A linear bushing's tubular body, 15.00 mm across and made of bearing steel, needs a flange at its front end to hold it to a machine plate. Take the face against the plate as datum. Four M3 cap screws (heads 5.5 mm across, 3 mm high) pass through on a 24 mm circle, at the corners of a square, and their heads may not stand proud. The room is 28 x 28 mm, parallel to that square, and 6 mm deep; the tube ends flush with the front.

With the tube unsupported, 780 N acts on it from any side, 17.5 mm behind the datum. The tube is quenched from about 850 °C and ground only after the two are joined, so the joint must survive that. The whole bushing has a tight mass limit. Yearly need: 100,000.

A round flange won't fit: 6 mm counterbores on a 24 mm circle already reach 30 mm. It is therefore a 25 mm square, with corners turned to 32 mm, which leaves about 1 mm of wall outside each counterbore.

The thickness is 5 mm. Counterbores 3.1 mm deep sink the heads and leave 1.9 mm under them, and the bore is long enough for the joint. That joint is copper brazed, since copper melts well above 850 °C. The bore is 14.98 mm, a light press, with a lead-in 0.2 mm deep and 0.6 mm long at the rear and a 0.1 mm edge break at the front. The remaining 4.3 mm sees 780 x 20.25 / (π x 7.49² x 4.3) = 21 MPa of shear.

C10C forges cold and has too little carbon to turn brittle in the quench. Forging the blank saves most of the cutting at this volume; turning, milling and drilling finish it, and both faces are ground after brazing.

CAD program (CadQuery, mm):

```python
"""Flange. The face that seats on the machine is at z = 0."""

import cadquery as cq

BODY_D = 15  # goes into an LM8 seat, H7
EDGE = 0.1  # edge break at the bore's front, where the seam with the tube shows
FLANGE_W = 25
FLANGE_T = 5
FLAT_CHAMFER = 0.3
CORNER_D = 32
CORNER_CHAMFER = 0.5
RIDGES = 12  # left on the corners by the lathe's coarse feed
RIDGE_PITCH = 0.33
RIDGE_H = 0.03
RIDGE_R = 0.4
FLANGE_BORE = BODY_D - 0.02  # a light press, as copper brazing wants
LEAD_IN = 0.2
LEAD_IN_L = 0.6
BOLTS = 4
BOLT_CIRCLE = 24
BOLT_D = 3.5  # for ISO 4762 M3 screws
CBORE_D = 6
CBORE_DEPTH = 3.1
CBORE_CHAMFER = 0.3

bore, rim = FLANGE_BORE / 2, CORNER_D / 2
square = (
    cq.Workplane("XY")
    .box(FLANGE_W, FLANGE_W, 2 * FLANGE_T)
    .faces(">Z").edges().chamfer(FLAT_CHAMFER)
)
section = (
    cq.Sketch()
    .polygon([
        (bore + LEAD_IN, 0),
        (rim - CORNER_CHAMFER, 0),
        (rim, CORNER_CHAMFER),
        (rim, FLANGE_T - CORNER_CHAMFER),
        (rim - CORNER_CHAMFER, FLANGE_T),
        (bore + EDGE, FLANGE_T),
        (bore, FLANGE_T - EDGE),
        (bore, LEAD_IN_L),
        (bore + LEAD_IN, 0),
    ])
    .push([
        (rim - RIDGE_H + RIDGE_R, FLANGE_T / 2 + (i - (RIDGES - 1) / 2) * RIDGE_PITCH)
        for i in range(RIDGES)
    ])
    .circle(RIDGE_R, mode="s")
    .reset()
)
flange = (
    cq.Workplane("XZ")
    .placeSketch(section)
    .revolve(360, (0, 0, 0), (0, 1, 0))
    .intersect(square)
    .faces(">Z").workplane(origin=(0, 0, FLANGE_T))
    .polarArray(BOLT_CIRCLE / 2, 180 / BOLTS, 360, BOLTS)
    .cboreHole(BOLT_D, CBORE_D, CBORE_DEPTH)
    .faces(">Z").workplane(origin=(0, 0, FLANGE_T))
    .polarArray(BOLT_CIRCLE / 2, 180 / BOLTS, 360, BOLTS)
    .cskHole(CBORE_D, CBORE_D + 2 * CBORE_CHAMFER, 90, CBORE_DEPTH)
)

result = flange
```
